The end play of a stepper actuator's rotor is set with this ring, from outside, after the motor is closed. It screws into an M20 x 0.5 thread that runs from 2 mm ahead of the mounting face to 1.4 mm behind it, inside a pilot 22 mm wide. It presses on a shim (17 mm bore, 20.8 mm outside) that nominally lies 1.88 mm behind the face. From there it must travel 0.7 mm inward and 0.5 mm outward, and be set to about 0.02 mm. A turning shaft, 11.9 mm wide, ends 1 mm ahead of the face, and an 8 mm screw slides through the middle. The forward thrust of 250 N passes through the ring. Nothing may stand more than 5 mm ahead of the face; 20,000 are made a year.

A round part with a fine thread is lathe work, and 11SMnPb30 cuts cleanly and is ample for the load: 250 N is spread over at least four turns of thread.

The ring is 5.08 mm long. Its thin head, 21.8 mm wide and 0.5 mm thick, nominally stands 0.7 mm off the pilot, which is the inward travel. The front then lies 3.2 mm ahead of the mounting face, or 3.7 mm when the ring is fully out.

Inside, a 13 mm bore clears the shaft by 0.55 mm all round. A 1.3 mm front wall covers the shaft's end, with a 10.4 mm hole for the screw. With the ring fully in, the wall is still 0.2 mm from the shaft.

Two notches, 2 mm wide, open from that hole and take a spanner. Turning by 14° moves the ring 0.02 mm.

CAD program (FreeCAD, mm):

```python
"""Preload ring. z = 0 is its front, nominally 3.2 mm ahead of the mounting face; z runs into the motor."""

import FreeCAD as App
import Part
from FreeCAD import Vector

front_l = 9
pilot_h = 2
lead_in = 0.3
bearing_w = 5
collar_l = 1.5
front_bearing_y = front_l - collar_l - bearing_w
shim_t = 0.3
wave_gap = 0.32
shim_y = front_bearing_y - wave_gap - shim_t
ring_in = 0.7
ring_thread_d, ring_pitch = 20, 0.5
ring_relief_d, ring_relief_w = 19.2, 1
ring_room_d, ring_wall = 13, 1.3
ring_d, ring_head, ring_hole_d = 21.8, 0.5, 10.4
ring_y = -pilot_h - ring_in - ring_head
ring_l = shim_y - ring_y
spanner_w = 2
spanner_r = 5.4


def turned(points):
    """Revolves an outline of (diameter, z) about z."""
    outline = [Vector(d / 2, 0, z) for d, z in points]
    face = Part.Face(Part.makePolygon(outline + outline[:1]))
    return face.revolve(Vector(0, 0, 0), Vector(0, 0, 1), 360)


point_d = ring_thread_d - 1.4 * ring_pitch
ring = turned([(ring_hole_d, 0), (ring_d - 0.4, 0), (ring_d, 0.2), (ring_d, ring_head), (ring_relief_d, ring_head),
               (ring_relief_d, ring_head + ring_relief_w), (ring_thread_d, ring_head + ring_relief_w),
               (ring_thread_d, ring_l - 0.7 * ring_pitch), (point_d, ring_l), (ring_room_d + 2 * lead_in, ring_l),
               (ring_room_d, ring_l - lead_in), (ring_room_d, ring_wall), (ring_hole_d, ring_wall)])

r = spanner_w / 2
slot = Part.Wire([
    Part.LineSegment(Vector(-spanner_r, -r, 0), Vector(spanner_r, -r, 0)).toShape(),
    Part.Arc(Vector(spanner_r, -r, 0), Vector(spanner_r + r, 0, 0), Vector(spanner_r, r, 0)).toShape(),
    Part.LineSegment(Vector(spanner_r, r, 0), Vector(-spanner_r, r, 0)).toShape(),
    Part.Arc(Vector(-spanner_r, r, 0), Vector(-spanner_r - r, 0, 0), Vector(-spanner_r, -r, 0)).toShape(),
])

result = ring.cut(Part.Face(slot).extrude(Vector(0, 0, ring_wall)))
Part.show(result)
```
